The door of a charging pedestal is bolted at top and bottom by two upright rods, and this part moves both at once when the lock is turned by 90°. It sits on the lock's 8 mm square, behind a cam, with 7.8 mm of the square's length left for it and one screw that clamps both; each rod hangs on a shoulder screw with an M6 thread 7 mm long, must travel 31 mm, one up and one down, and should end at the same distance beside the lock's axis as it began. As the door opens, the part passes through the body's opening, whose edge lies 28 mm beside that axis. The hand gives about 4 N·m, the place is dry behind a seal, and 150 are needed a year.

I place the two pins opposite each other, 15.5 mm beside and 15.5 mm above or below the axis. A quarter turn then carries each from 15.5 mm above the axis to 15.5 mm below it, or back. That is the 31 mm of travel, and the sideways distance is the same at both ends.

The crank is a bar with round ends, lying at 45° to its square hole. It is 22 mm wide. In both end positions it reaches 15.5 + 11 = 26.5 mm to the side, so it passes the opening's edge with 1.5 mm to spare. A wider bar would soon catch there.

It is laser cut from 8 mm steel, which stands 0.2 mm proud of the square, so that the screw clamps it, and gives the M6 screws their full 7 mm of thread. The square hole is 8.2 mm. Even if one jammed rod took all 4 N·m, the section across that hole would see about 7 MPa, so plain S235 is ample. It is tumbled and zinc plated with the threads masked.

The part in build123d (millimetres):

```python
"""Rod crank. Sits behind the cam on the lock's square; a quarter turn shoots both rods."""

from build123d import *

LOCK_SQUARE = 8
ROD_T = 8
ROD_THROW = 31
CRANK_W = 22


def discs(plane, spots, d):
    with BuildSketch(plane) as outline:
        with Locations(*spots):
            Circle(d / 2)
    return outline.sketch


def pocket(outline, depth):
    """Cuts the outline into the piece that is being built, against its plane's normal."""
    extrude(outline, -depth, mode=Mode.SUBTRACT)


def drill(plane, spots, d, depth):
    pocket(discs(plane, spots, d), depth)


def top(z=0):
    """The plane at z that looks up; its axes are x and y."""
    return Plane.XY.offset(z)


pins = [(s * ROD_THROW / 2, s * ROD_THROW / 2) for s in (-1, 1)]
with BuildPart() as crank:
    with BuildSketch():
        SlotCenterPoint((0, 0), pins[1], CRANK_W)
        Rectangle(LOCK_SQUARE + 0.2, LOCK_SQUARE + 0.2, mode=Mode.SUBTRACT)
    extrude(amount=ROD_T)
    drill(top(ROD_T), pins, 6, ROD_T)  # M6

result = crank.part
```
